The tube block of a thermoshaker lifts off for washing. Magnets pull it onto a hot plate, and two pins in the plate must bring it to its place.

- Each pin is bonded into a hole of 10 mm diameter and 5 mm depth in the aluminium plate. The pins are 54 mm apart.
- The block has matching sockets, 10 mm across and 7 mm deep, with 45° mouths that open to 11 mm. One is lengthened by 1 mm, to allow for expansion.
- A block may arrive up to 4.5 mm off centre and must still find its seat.
- People take it off by tilting it at any edge, so the pins must not jam.
- Friction normally holds the block. If the faces are oily, one pin may take the whole 25 N of side load at 1,500 rpm.
- The plate runs from 0 to 100 °C and gets wet with dew, spilled samples, soap and 70% ethanol.
- 4,000 pins a year.

Finding the seat calls for a long cone, and tilting off calls for a short straight part. The pin therefore stands 6.5 mm above the plate, but only the first 1.5 mm is straight. A straight pin of the full height would wedge in its socket as the block tilts.

The cone narrows from 9.95 to 1.6 mm. Its tip still enters the 11 mm mouth when the block is 5.5 − 0.8 = 4.7 mm off, more than the 4.5 mm asked for. It ends 0.5 mm short of the socket's floor, so the block rests on the plate and not on the pins.

The same 9.95 mm diameter goes 5 mm into the plate and leaves a thin gap for the adhesive. Past the socket's mouth about 1 mm of the land bears, so 25 N gives 25 / (9.95 × 1) = 2.5 MPa.

Stainless 303 stands the dew and cleaning, and it turns well. Cone and land are cut in one chucking, so they share an axis.

The model, in build123d:

```python
"""Locating pin."""

from math import radians, tan
from build123d import *

PIN_D = 9.95
PIN_IN = 5
PIN_LAND, PIN_H, PIN_TIP = 1.5, 6.5, 1.6  # a short land under a cone, so that the block finds its seat and tilts off it


def pegs(places, d, z0, z1, draft=0, mode=Mode.ADD, on=Location(), d1=None):
    """Round pegs from z0 to z1, which narrow by the draft, or to d1."""
    d1 = d - 2 * abs(z1 - z0) * tan(radians(draft)) if d1 is None else d1
    axis = Plane((0, 0, z0), z_dir=(0, 0, z1 - z0))
    peg = Solid.make_cylinder(d / 2, abs(z1 - z0), axis) if d1 == d else Solid.make_cone(d / 2, d1 / 2, abs(z1 - z0), axis)
    add([on * Pos(*p) * peg for p in places], mode=mode)


with BuildPart() as pin:
    pegs([(0, 0)], PIN_D, -PIN_IN, PIN_LAND)
    pegs([(0, 0)], PIN_D, PIN_LAND, PIN_H, d1=PIN_TIP)

result = pin.part
```
